A robot's elbow reducer stands in a box-shaped steel arm, and this part gives it a flat, round seat on the arm's 7.94 mm bottom plate. The reducer has a 179 mm spigot, a 208 mm flange and twenty M8 screws on a 194 mm circle; its flange must sit 25 mm above the arm's underside. The bottom plate has a 181 mm hole on the same axis. The arm's side walls stand 220 mm apart inside, and its top plate has a 216 mm opening, the only way in for a tool once the arm is closed. The seat passes on a tilting moment of 2.5 kN m. 120 arms a year are welded and then machined.

The height is what the plate leaves of the 25 mm: 17.06 mm. I turn the ring from S235 tube, which welds to the plate, at 219 mm outside, so it just passes between the walls.

A tilting moment would prise open the root of a single seam. The ring therefore has two weld bevels underneath, 8 mm at the rim and 3 mm at the bore, both to be welded full before the walls go on.

Welding distorts the seat, so face and bore are finished afterwards through the 216 mm opening. Until then the land stands 1.4 mm higher than drawn, and the bore is 176.2 mm. The bevel under the bore is turned 4.4 mm for the same reason: boring takes 1.4 mm off its weld and leaves the 3 mm. The land is only 208 mm across, as wide as the reducer's flange, and stands 1.5 mm above the rim. A cutter that passes the opening can then face all of it.

The bore is 179 mm for the spigot. The twenty M8 threads go right through. At the underside they pass only 0.5 mm from both weld bevels, so they are cut after welding, in the same setting as the bore; the drill then runs about 6 mm into the bottom plate. Under 2.5 kN m the most loaded screw sees 4 x 2,500 / (20 x 0.194) = 2.6 kN.

The model, in CadQuery:

```python
"""Elbow seat, as finished in the arm. z = 0 is its underside, which lies on the bottom plate, 7.94 mm above the arm's underside."""

import cadquery as cq

T8 = 7.94
CYCLO_SPIGOT = 179
CYCLO_FLANGE = 208
CYCLO_CIRCLE = 194
CYCLO_BOLTS = 20
CYCLO_SEAT = 25
ELBOW_SEAT = 219
SEAT_OUTER_WELD, SEAT_INNER_WELD = 8, 3  # bevels under the elbow seat's rim and bore; both are welded full all round, so that neither seam is prised open
SEAT_RIM = 1.5  # a seat's land stands so far over its rim, so that a cutter which passes the opening faces all of it

ELBOW_SEAT_T = CYCLO_SEAT - T8

inner_edge = cq.selectors.RadiusNthSelector(0)

seat = (
    cq.Workplane("XY")
    .circle(ELBOW_SEAT / 2)
    .extrude(ELBOW_SEAT_T - SEAT_RIM)
    .faces(">Z").edges().chamfer(0.5)
    .faces("<Z").edges().chamfer(SEAT_OUTER_WELD)
    .faces(">Z").workplane()
    .circle(CYCLO_FLANGE / 2)
    .extrude(SEAT_RIM)
    .faces(">Z").workplane()
    .hole(CYCLO_SPIGOT)
)
seat = seat.faces(">Z").edges(inner_edge).chamfer(1)
seat = seat.faces("<Z").edges(inner_edge).chamfer(SEAT_INNER_WELD)

seat = (
    seat.faces(">Z").workplane(origin=(0, 0, ELBOW_SEAT_T))
    .polarArray(CYCLO_CIRCLE / 2, 0, 360, CYCLO_BOLTS)
    .hole(8)
)

result = seat
```
